This plate holds down a sliding stop dog in the top of a robot's arm. It lies in a recess 80.4 mm along the arm and 104.4 mm across, 4 mm deep with 8 mm corners, over a pocket of 52 × 100 mm with the same centre; eight M4 threads wait at ±31.5 mm along and ±14 and ±42 mm across. The dog's head, 14 mm along by 39.6 mm across, comes up through the middle and moves 17 mm each way across the arm, while fixed screw heads sweep past only 2 mm above the arm's top face. In a crash the dog tips and lifts one end with about 5.5 kN, shared by two runners 23 mm either side of the centre. Yearly need: 500.

Nothing may stand above the arm here, so the plate is exactly as thick as the recess is deep, 4 mm, and its screws are countersunk.

It is 80 × 104 mm, with 0.2 mm of play all round. The slot of 16 × 76 mm gives the head its 73.6 mm of sweep, plus about 1 mm on every side, so that the head never strikes the plate before the dog has used its travel.

It is laser-cut from S355 and zinc-plated. S235 is the plain choice for a flat part with one slot and eight holes, but it is too weak: half the lift, 2.7 kN, acts 8.5 mm inside the screw line. If 40 mm of plate share it, a countersunk hole takes 4.5 to 9 mm out of them, and the bending stress is about 240 to 280 MPa, above the 235 MPa yield of S235. The 355 MPa of S355 leave about a quarter in hand at the same 4 mm. A crash test has to show whether the plate stays flat.

The part in OpenSCAD (millimetres):

```openscad
// Shoulder keeper: steel S355, laser-cut and zinc-plated.

$fn = 96;
eps = 0.01;

SHOULDER_RANGE = 130;
SHOULDER_OVERRUN = 1;  // degrees from each end of the range to its stop
CLEAR = 4.5;  // ISO 273 medium, M4
CAP_HEAD = 16;  // ISO 4762, M10: diameter
SUNK_HEAD = 9;  // ISO 10642, M4: diameter
BRACKET_T = 4;
STOP_RADIUS = 101;
STOP_ANGLE = 147;  // the shoulder's stop screws, from straight ahead

STOP_TRAVEL = 17;  // of the dog, each way
DOG_HEAD = 14;
DOG_EDGE = 1;
KEEPER = [80, 104, 8];  // the plate that holds a dog down: width, length, corner
KEEPER_WINDOW_PLAY = 1;
KEEPER_SCREWS = [for (s = [1, -1], y = [-42, -14, 14, 42]) [s * 31.5, y]];

// half the width of the dog's head, to a tenth
half = round(10 * (STOP_RADIUS * sin(STOP_ANGLE - SHOULDER_RANGE - SHOULDER_OVERRUN) - CAP_HEAD / 2)) / 10;
sweep = 2 * half + 2 * STOP_TRAVEL;

module rounded_rectangle(width, length, corner) {
    offset(r = corner)
        square([width - 2 * corner, length - 2 * corner], center = true);
}

module keeper_outline() {
    difference() {
        rounded_rectangle(KEEPER[0], KEEPER[1], KEEPER[2]);
        rounded_rectangle(
            DOG_HEAD + 2 * KEEPER_WINDOW_PLAY,
            round(sweep) + 2 * KEEPER_WINDOW_PLAY,
            DOG_EDGE + KEEPER_WINDOW_PLAY
        );
    }
}

// A through hole with a 90 degree countersink, down from the top of the plate.
module countersunk_hole(d, head, depth) {
    sink = (head - d) / 2;
    translate([0, 0, -depth - eps])
        cylinder(d = d, h = depth + 2 * eps);
    translate([0, 0, -sink])
        cylinder(r1 = d / 2, r2 = head / 2 + eps, h = sink + eps);
}

module keeper() {
    difference() {
        linear_extrude(BRACKET_T)
            keeper_outline();
        for (spot = KEEPER_SCREWS)
            translate([spot[0], spot[1], BRACKET_T])
                countersunk_hole(CLEAR, SUNK_HEAD, BRACKET_T);
    }
}

keeper();
```
